This is the part through which a diesel tank in the base of a generator is filled by nozzle. 300 a year are needed.

Requirements, with heights from the top face of the tank's lid:
- The lid is 3 thick mild steel; the tank is 214 high inside. The hole in the lid can be cut to suit.
- The mouth takes a bought cap with an M76 x 2 internal thread, which reaches 18 down over the neck.
- The edge of the surrounding base is at +140. The mouth must stand at least 50 above it, so that the nozzle and a hand clear it.
- Filling must stop with 5 to 10% of the tank's height still free for expansion. The breather is arranged to the same level.
- The joint to the lid must be fuel-tight and stand knocks from the nozzle.

One straight tube can do both jobs: hold the cap, and set the fuel level by how far it dips into the tank. Once fuel covers its foot, the air above is shut in and the neck fills up.

The tube is 76 outside, so the cap's thread can be cut straight into its upper end without a separate collar. The wall is 3, the same as the lid, which suits the weld between them and leaves about 1.8 under the thread. The bore is 70.

The length is 220. Of this, 15 hang below the lid's underside, and 15 / 214 keeps 7% free. Another 3 pass through the lid, and 202 stand above it, so the mouth is 62 over the edge of the base.

It is sawn from S235 tube, which welds to the lid without trouble. A folded or cast neck would add work and gain nothing.

The model, in CadQuery:

```python
"""Filler neck. It dips below the lid, and so keeps 7% of the tank free for the fuel to swell.
z runs up from its foot, which lies 18 below the lid's top face."""

import cadquery as cq

TANK_T = 3
FILLER_D = 76
FILLER_H = 220

d = FILLER_D
wall_t = TANK_T
length = FILLER_H

result = cq.Workplane("XY").circle(d / 2).circle(d / 2 - wall_t).extrude(length)
```
